When a breaker pole interrupts up to 10 kA, the arc between its contacts must be drawn to the rear of the chamber and cooled. The part for this has a housing pocket 18.7 mm wide and 11.4 mm high, which runs 9.5 mm forward from the chamber's rear wall. The chamber itself is 17 mm wide. The fixed contact's face lies 2.1 mm above the pocket's top; the moving contact travels down from it through the pocket's height. Its carrier is 9.8 mm wide, runs in the middle and comes within about 1.6 mm of the rear wall, so that path must stay free. The part is laid in with the pole's other works and trapped when the housing closes. It sees short bursts of arc heat, and 600,000 are used a year.

The arc has to be pulled sideways off the contacts without anything standing in the carrier's way. A steel channel open to the front does this: the arc's own magnetic field draws it toward the steel behind it, and the cold metal takes up heat. Copper would cool the arc but not attract it.

The channel is folded from 0.76 mm DC01 strip, 11 mm wide. The strip's width is the chute's height, so each piece is simply cropped to length and bent twice, at 0.8 mm inside radius.

It measures 18.52 mm across and 9.18 mm deep, and so has about 0.1 mm of play per side in its pocket. The legs' inner faces are 17 mm apart, flush with the chamber walls, and leave 3.6 mm on each side of the carrier. The rear web takes up at most 1.08 mm in front of the wall, its 0.32 mm of play included, out of the 1.6 mm that is free. Zinc plating keeps off rust.

The model, in FreeCAD:

```python
"""Arc chute.

x = 0 is the chamber's middle; y runs rearward, with the chamber's rear wall at INNER_BACK;
z runs up, with the pocket's floor at 76.8.
"""

import FreeCAD as App
import Part
from FreeCAD import Vector

ROOM = 8.5
THIN = 0.76
CHUTE_Y = 41
CHUTE_Z = 77
CHUTE_H = 11
INNER_BACK = 50.3


def block(half_width, back, r):
    """A block from the chute's open front to back, with its two upright back edges rounded."""
    box = Part.makeBox(2 * half_width, back - CHUTE_Y, CHUTE_H, Vector(-half_width, CHUTE_Y, CHUTE_Z))
    corners = [e for e in box.Edges
               if abs(e.CenterOfMass.x) > half_width - 0.01 and e.CenterOfMass.y > back - 0.01]
    return box.makeFillet(r, corners)


outer = block(ROOM + THIN, INNER_BACK - 0.12, 0.8 + THIN)
inner = block(ROOM, INNER_BACK - 0.12 - THIN, 0.8)
chute = outer.cut(inner)

result = chute
Part.show(result)
```
